Left side frame of a press brake, 150 a year. y runs back from the bend line, z up from the floor.

A cylinder pulls up with 785 kN at y 0, through a seat whose back is at y 200, z 1,400–2,420. The bed's rear face, y 35, returns the load below z 780. Keep 370 clear behind the bend line between them. Cross members and feet join it between y 60 and 1,750. Stay off the floor. The 10 t machine is slung from bars through both frames; its mass centre is near y 450.

Inner threads (y; z):
- gauge plate M12: 355, 795, 1,235; 545, 680. It covers 215–1,380; 520–770 and must lie true after welding
- trays M8: 690, 750; 386 and 990, 1,050; 2,206
- servo M10: 115; 404, 514
- curtain M5: 1,700; 176, 1,644

Outer:
- wing M10: 569; 510, 1,070, 1,630
- pendant M12: 320, 440; 1,980, 2,160
- cabinet M10: 660, 1,380; 920, 2,040
- scale guide M12: 250; 1,908

Cables pass at 720; 440 and 1,020; 2,260.

The frame is a C that the cylinder tries to open, so depth behind the throat matters most. I use one 60 mm S355 plate, flame-cut and then drilled on a portal mill; at 150 a year no pattern pays.

The throat is 410 deep and the back edge lies at y 1,760, which leaves a section 1,350 deep. Bending gives 47 MPa there and direct pull 10. Corners of 120 radius soften the rise in stress.

The edge behind the cylinder seat is bevelled 28 from each side. That leaves a 4 mm land, so the butt weld can go right through. A pocket 2 mm deep on the inner face gives the gauge plate a seat that is milled after welding.

Two 80 mm sling holes at y 400 and 600 straddle the mass centre. Cables get 60 mm holes. The lower edge is 10 off the floor, and most free edges are broken by 0.5 for hands and cables. The gauge plate's seat cuts this break off the inner edge of the throat's floor, from y 205 to 338, and would leave it sharp, so that edge is broken by 0.5 again once the seat is milled.

CAD program (build123d, mm):

```python
"""Left side frame."""

from build123d import *

X, Y, Z = Vector(1, 0, 0), Vector(0, 1, 0), Vector(0, 0, 1)
CUT = Mode.SUBTRACT
SIDES = (-1, 1)  # left, right


def about(middle, width):
    return middle - width / 2, middle + width / 2


def row(count, pitch, middle=0):
    return [middle + (k - (count - 1) / 2) * pitch for k in range(count)]


def rounds(starts, way, d, length, mode=Mode.ADD):
    """Round bosses, or holes, that run from each start along way."""
    with Locations(*[Plane(Vector(start), z_dir=way).location for start in starts]):
        Cylinder(d / 2, length, align=(Align.CENTER, Align.CENTER, Align.MIN), mode=mode)


def outline(plane, corners):
    """A sketch through corners (u, v), or (u, v, radius) where they are rounded."""
    with BuildSketch() as sketch:
        Polygon(*[corner[:2] for corner in corners], align=None)
        for u, v, radius in [corner for corner in corners if len(corner) == 3]:
            fillet(sketch.vertices().sort_by_distance((u, v, 0))[0], radius)
    return plane * sketch.sketch


def prism(axis, span, corners, mode=Mode.ADD):
    """An outline extruded over span: corners are (y, z) along X, (x, z) along Y, (x, y) along Z."""
    plane = Plane.YZ if axis is X else Plane.XZ if axis is Y else Plane.XY
    extrude(outline(plane, corners).moved(Pos(axis * min(span))), amount=abs(span[1] - span[0]), dir=axis, mode=mode)


def oblong(u, v, radius):
    return [(u[0], v[0], radius), (u[1], v[0], radius), (u[1], v[1], radius), (u[0], v[1], radius)]


SHEET = 2  # covers; every bend has an inside radius of one thickness
EDGE_BREAK = 0.5  # of the cut edges of plates and sheets that a hand or a cable meets


def plate_edges(plate, axis):
    """The edges of both faces of a plate, or both ends of a tube, that lie across the axis."""
    levels = plate.edges().group_by(axis)
    return levels[0] + levels[-1]


PITCH = {4: 0.7, 5: 0.8, 6: 1, 8: 1.25, 10: 1.5, 12: 1.75, 16: 2, 20: 2.5, 24: 3, 30: 3.5}
CAP = "ISO4762"


class Screws:
    """A pattern of like screws. at: under their heads; way: where they point; grip: what they pass before their thread; sunk: depth of the counterbore."""
    def __init__(self, standard, d, length, grip, way, at, sunk=0):
        self.standard, self.d, self.length, self.grip = standard, d, length, grip
        self.way, self.at, self.sunk = way, at, sunk

    def _replace(self, way, at):
        return Screws(self.standard, self.d, self.length, self.grip, way, at, self.sunk)

    def on(self, place):
        return self._replace(way=(place * Pos(self.way)).position - place.position, at=[(place * Pos(Vector(p))).position for p in self.at])

    def side(self, side):
        flip = lambda v: Vector(side * v.X, v.Y, v.Z)
        return self._replace(way=flip(self.way), at=[flip(Vector(p)) for p in self.at])

    def past(self, depth):
        return [Vector(p) + self.way * depth for p in self.at]


def tapped(*patterns, through=0):
    for s in patterns:
        rounds(s.past(s.grip), s.way, s.d, through or s.length - s.grip + 2 * PITCH[s.d], CUT)


class Bores:
    """Like holes that take no screw of the machine. at: their mouths; way: into the piece."""
    def __init__(self, d, depth, way, at):
        self.d, self.depth, self.way, self.at = d, depth, way, at

    def _replace(self, way, at):
        return Bores(self.d, self.depth, way, at)

    def side(self, side):
        flip = lambda v: Vector(side * v.X, v.Y, v.Z)
        return self._replace(way=flip(self.way), at=[flip(Vector(p)) for p in self.at])

    def places(self, depth=0):
        return [Plane(Vector(p) + self.way * depth, z_dir=-self.way).location for p in self.at]


def bores(*each):
    for holes in each:
        rounds(holes.at, holes.way, holes.d, holes.depth, CUT)


PLATE = 70  # ram and bed
FACE = PLATE / 2
FLOOR_GAP = 10
FRAME_X, FRAME_T = 1330, 60  # side frames and cylinders
FRAME_IN, FRAME_OUT = about(FRAME_X, FRAME_T)
FRAME_BACK, FRAME_TOP, FRAME_BEVEL = 1760, 2440, (290, 225)
THROAT, THROAT_Z, THROAT_R = 410, (780, 1400), 120
SLING_D, SLINGS = 80, [(y, FRAME_TOP - 110) for y in (400, 600)]  # through both frames, about the centre of mass
CYLINDER_SQUARE = 280
SEAT_T = 60
CYLINDER_BACK = CYLINDER_SQUARE / 2
SEAT_Z = (THROAT_Z[1], 2420)
SEAT_BACK = CYLINDER_BACK + SEAT_T
SEAT_BEVEL = 28
SCALE_FRAME_X = (1388, 1403)
SCALE_Y = 205
SCALE_HEAD_Z = 1550
LINK_X = (1406, 1421)
STEADY_THREAD = Bores(12, 22, -X, [(FRAME_OUT, 250, 1908)])
SCALE_ROD = 80
LINK_Z = SCALE_HEAD_Z - SCALE_ROD
GAUGE_PLATE_Y = (215, 1380)
GAUGE_PLATE_Z = (520, 770)
GAUGE_SEAT_X, GAUGE_SEAT = FRAME_IN + 2, oblong((GAUGE_PLATE_Y[0] - 10, GAUGE_PLATE_Y[1] + 10), (GAUGE_PLATE_Z[0] - 10, THROAT_Z[0] + 10), 12)  # both plates' seats are milled in one set-up after welding
GAUGE_RAIL_Y = 795
GAUGE_PLATE_SCREWS = Screws(CAP, 12, 30, 9, X, [(GAUGE_SEAT_X - 9, y, z) for y in row(3, 440, GAUGE_RAIL_Y) for z in (545, 680)], 13)
SERVO_Z = 435
SERVO_BRACKET_T = 8
SERVO_BRACKET_SCREWS = Screws(CAP, 10, 25, SERVO_BRACKET_T, -X, [(SERVO_BRACKET_T - FRAME_IN, 115, z) for z in about(SERVO_Z + 24, 110)])
HOOD_Z = (1922, 2737)
FASCIA_Z = (2180, 2720)
NOTCH_Z = 2280
LAMP_LONG = 1720
LAMP_Y = (-85, -55)
LAMP_ENTRY = Bores(12, SHEET, Z, [(30 - LAMP_LONG / 2, sum(LAMP_Y) / 2, NOTCH_Z)])
BOSS_HIGH = 15  # welded bosses, tapped M8
DOOR_X = 1810
DOOR_Z = (365, 1775)
WING_Y, WING_TUBE, TUBE_WALL = (554, 584), 40, 3
RIB_X = DOOR_X - SHEET - 12.5
STILE_Y = -248
WING_SCREWS = Screws(CAP, 10, 20, TUBE_WALL, -X, [(FRAME_OUT + TUBE_WALL, sum(WING_Y) / 2, z) for z in row(3, 560, sum(DOOR_Z) / 2)], WING_TUBE)
CURTAIN_OFF = 55
CURTAIN_Z = (700, 1540)
CURTAIN_T = 2
REAR_CURTAIN_Z = (190, 1630)  # its lowest beam lies level with the top of the lower tie
CURTAINS = [Pos(s * x, y, 0) * Rot(0, 0, 90 - 90 * s) for x, y in ((RIB_X - 12.5 - CURTAIN_OFF, STILE_Y), (FRAME_IN - CURTAIN_OFF, 1700)) for s in SIDES]
CURTAIN_SCREWS, REAR_CURTAIN_SCREWS = [Screws(CAP, 5, 12, CURTAIN_T, X, [(CURTAIN_OFF - CURTAIN_T, 0, z) for z in (low - 14, high + 14)]) for low, high in (CURTAIN_Z, REAR_CURTAIN_Z)]
PIVOT = Vector(-1520, 380)
SOCKET_Z = (1990, 2150)
PENDANT_PLATE_T = 15
PENDANT_SCREWS = Screws(CAP, 12, 35, PENDANT_PLATE_T, X, [(-FRAME_OUT - PENDANT_PLATE_T, y, z) for y in about(PIVOT.Y, 120) for z in about(sum(SOCKET_Z) / 2, 180)])
CABINET_Y = (620, 1420)
CABINET_Z = (880, 2080)
CABINET_DEEP = 278
CABINET_DOOR_DEEP = 20
CABINET_FACE = -FRAME_OUT - CABINET_DEEP - 2 - CABINET_DOOR_DEEP
CABINET_MOUTH = -FRAME_OUT - CABINET_DEEP
MOUNT_T = 3
MOUNT_FACE = -FRAME_OUT - SHEET - BOSS_HIGH - MOUNT_T
CABINET_SCREWS = Screws(CAP, 10, 20, SHEET, X, [(-FRAME_OUT - SHEET, y, z) for y in about(sum(CABINET_Y) / 2, 720) for z in about(sum(CABINET_Z) / 2, 1120)])


def on_cabinet(y, z, x=CABINET_FACE):
    return Plane((x, y, z), x_dir=-Y, z_dir=-X).location


class Module:
    """What clips onto a rail. wide: along it; ways: wire entries in its upper and in its lower side."""
    def __init__(self, wide, high, deep, ways):
        self.wide, self.high, self.deep, self.ways = wide, high, deep, ways


MODULES = {"End clip": Module(9.5, 48, 35, 0), "Terminal strip": Module(31.2, 48, 47, 6), "Valve terminals": Module(72.8, 48, 47, 14), "Supply terminals": Module(51, 48, 47, 5), "Motor terminals": Module(40.8, 48, 47, 4),
           "Pump breaker": Module(54, 85, 74, 3), "Pump contactor": Module(55, 114, 135, 4), "Soft starter": Module(45, 125, 120, 4), "Crowning breaker": Module(45, 97, 92, 3),
           "Crowning contactor": Module(45, 58, 78, 4), "Drive breaker": Module(18, 85, 74, 1), "Supply breaker": Module(18, 85, 74, 1), "Power supply": Module(85, 125, 130, 6),
           "Circuit protector": Module(36, 90, 80, 4), "Safety controller": Module(135, 100, 115, 25), "Axis controller": Module(130, 100, 80, 17), "Valve amplifier": Module(110, 100, 80, 18)}
RAIL_ROWS = {1050: ["Terminal strip"] * 11 + ["Supply terminals"], 1295: ["Circuit protector", "Safety controller", "Axis controller", "Valve amplifier"],
             1590: ["Drive breaker", "Supply breaker", "Power supply", "Crowning contactor", "Crowning contactor", "Crowning breaker", "Soft starter", "Pump contactor", "Pump breaker"],
             1850: ["Terminal strip"] * 2 + ["Valve terminals"] * 2 + ["Terminal strip", "Motor terminals"]}  # height of the rail -> what it carries, from the front of the machine backward
DIN_RAIL_Y = 1030
DUCT_Z = (1155, 1435, 1745)
TERMINAL_RAILS, DUCTS = [[Plane((MOUNT_FACE, DIN_RAIL_Y, z), x_dir=Y, z_dir=-X).location for z in heights] for heights in (RAIL_ROWS, DUCT_Z)]
SERVO_DRIVE = on_cabinet(722, 1590, MOUNT_FACE)
BOND_GLAND = Plane((-FRAME_OUT - 60, CABINET_Y[0] + 42, CABINET_Z[0]), z_dir=-Z).location  # for the frame's earth wire


def rail_row(k):
    """Names and places of what the k-th rail carries, between two end clips."""
    names = ["End clip", *list(RAIL_ROWS.values())[k], "End clip"]
    widths = [MODULES[name].wide for name in names]
    return [(name, TERMINAL_RAILS[k] * Pos(sum(widths[:n]) + (widths[n] - sum(widths)) / 2, 0, 2)) for n, name in enumerate(names)]


def clipped(name):
    return [place for k in range(len(RAIL_ROWS)) for other, place in rail_row(k) if other == name]


CABLE_WAYS, CABLE_WAY_D = [Vector(0, 720, 440), Vector(0, 1020, 2260)], 60  # a tray spans the frames at each; the upper one ends blind at the right frame
TRAY_Z = (-36, 24)
TRAY_SCREWS = Screws(CAP, 8, 16, SHEET, X, [(FRAME_IN - SHEET, y, TRAY_Z[0] - 18) for y in about(0, 60)])
TRAYS = [Pos(way) for way in CABLE_WAYS]


def entry(place, rank=0):
    """The gland in the cabinet's floor or roof that lines up with a place on the mounting plate; glands stand in two ranks."""
    upper = place.position.Z > max(DUCT_Z)
    return Plane((MOUNT_FACE - 50 - 40 * rank, place.position.Y, CABINET_Z[upper]), z_dir=Z if upper else -Z).location


CABINET_GLANDS = [entry(strip, k % 2) for k, strip in enumerate(clipped("Terminal strip"))] + [BOND_GLAND] + [entry(SERVO_DRIVE * Pos(x, 0, 0), 1) for x in about(0, -40)]


def frame_screws(side):
    """The screws whose threads a side frame gets before it is welded."""
    both = [*[TRAY_SCREWS.on(tray) for tray in TRAYS], WING_SCREWS, REAR_CURTAIN_SCREWS.on(CURTAINS[3])]
    return [pattern.side(side) for pattern in both] + ([SERVO_BRACKET_SCREWS, PENDANT_SCREWS, CABINET_SCREWS] if side < 0 else [])


def cable_ways(side):
    return Bores(CABLE_WAY_D, FRAME_T, -X, [way + X * FRAME_OUT for way in (CABLE_WAYS if side < 0 else CABLE_WAYS[:1])]).side(side)


def weld_bevels(side):
    """The two corners (x, y) that are cut off the frame's edge behind the cylinder's seat; the weld that fills them is left off"""
    return [[(x - s * (SEAT_BEVEL + 1), SEAT_BACK - 1), (x + s, SEAT_BACK - 1), (x + s, SEAT_BACK + SEAT_BEVEL + 1)] for s, x in zip(SIDES, about(side * FRAME_X, FRAME_T))]


def seat_break(side):
    """The corner (x, z) that is cut off the throat's floor where the gauge plate's seat has taken its first break"""
    x, z = side * GAUGE_SEAT_X, THROAT_Z[0]
    return [(x + side * (EDGE_BREAK + 1), z + 1), (x - side, z - EDGE_BREAK - 1), (x - side, z + 1)]


ties = {}  # name -> the copy that its mount sticks on, and the mount's place


def stick(name, on, at, out, along):
    ties[name] = on, Plane(at, x_dir=along, z_dir=out).location


for s, hand in zip(SIDES, ("left", "right")):
    n, frame = (3 + s) // 2, f"{hand.title()} side frame-1"
    stick(f"{hand} link", f"Scale link-{n}", (s * LINK_X[1], 110, LINK_Z + 15), X * s, -Z)
    stick(f"{hand} scale", f"Scale frame-{n}", (s * SCALE_FRAME_X[1], SCALE_Y + 52, 1620), X * s, Z)
    for name, z in (("high", 1300), ("low", 760)):
        stick(f"{hand} throat {name}", f"Scale frame-{n}", (s * SCALE_FRAME_X[1], THROAT + 55, z), X * s, -Z)
    for name, y, z, along in (("rear", 1400, 200, Z), ("middle", 1000, 470, -Y)):
        stick(f"{hand} {name}", frame, (s * FRAME_IN, y, z), X * -s, along)
    stick(f"{hand} top", frame, (s * FRAME_X, 640, FRAME_TOP), Z, Y)
stick("fascia", "Fascia-1", (LAMP_ENTRY.at[0][0], LAMP_Y[0], FASCIA_Z[1] - SHEET), -Z, Y)
for name, x in (("inner", -1020), ("outer", -1380)):
    stick(f"hood {name}", "Hood top-1", (x, 20, HOOD_Z[1] - SHEET), -Z, -X)
stick("lamp", "Left side frame-1", (-FRAME_OUT, 740, 2340), -X, Y)
stick("pendant", "Left side frame-1", (-FRAME_OUT, 545, 2070), -X, Z)
for name, place in zip(("servo encoder", "servo motor"), CABINET_GLANDS[-2:]):
    stick(name, "Mounting plate-1", (MOUNT_FACE, place.position.Y, 1220), -X, Z)
stick("drive", "Mounting plate-1", (MOUNT_FACE, 745, DUCT_Z[2]), -X, Y)
stick("wall", "Cabinet-1", (CABINET_MOUTH + 80, CABINET_Y[1] - SHEET, 1060), -Y, Z)
for name, y, z in (("door", 1365, 1530), ("fan", 1235, 1400)):
    stick(name, "Cabinet door-1", (CABINET_FACE + SHEET, y, z), X, Z)
side = -1

plate = about(side * FRAME_X, FRAME_T)
with BuildPart() as frame:
    prism(X, plate, [
        (FACE, FLOOR_GAP), (FRAME_BACK, FLOOR_GAP), (FRAME_BACK, FRAME_TOP - FRAME_BEVEL[1], 150), (FRAME_BACK - FRAME_BEVEL[0], FRAME_TOP, 60), (SEAT_BACK + 60, FRAME_TOP),
        (SEAT_BACK, SEAT_Z[1]), (SEAT_BACK, THROAT_Z[1]), (THROAT, THROAT_Z[1], THROAT_R), (THROAT, THROAT_Z[0], THROAT_R), (FACE, THROAT_Z[0])])
    rounds([(plate[0], y, z) for y, z in SLINGS], X, SLING_D, FRAME_T, CUT)
    bores(cable_ways(side))
    chamfer(plate_edges(frame, Axis.X).filter_by_position(Axis.Y, SEAT_BACK + 1, FRAME_BACK + 1), EDGE_BREAK)  # all but the welded front edges; it runs on from the throat's corner along its floor
    for bevel in weld_bevels(side):
        prism(Z, (THROAT_Z[1], FRAME_TOP), bevel, CUT)
    prism(X, (side * FRAME_IN, side * GAUGE_SEAT_X), GAUGE_SEAT, CUT)
    bend = THROAT - THROAT_R  # y at which the throat's floor turns up
    prism(Y, (GAUGE_SEAT[0][0] + 1, bend), seat_break(side), CUT)
    revolve(outline(Plane.XZ.offset(-bend), seat_break(side)), Axis((0, bend, THROAT_Z[0] + THROAT_R), X), revolution_arc=23, mode=CUT)  # both stop about 1 short of the seat's walls
    tapped(*frame_screws(side), GAUGE_PLATE_SCREWS.side(side))
    bores(STEADY_THREAD.side(side))

result = frame.part
```
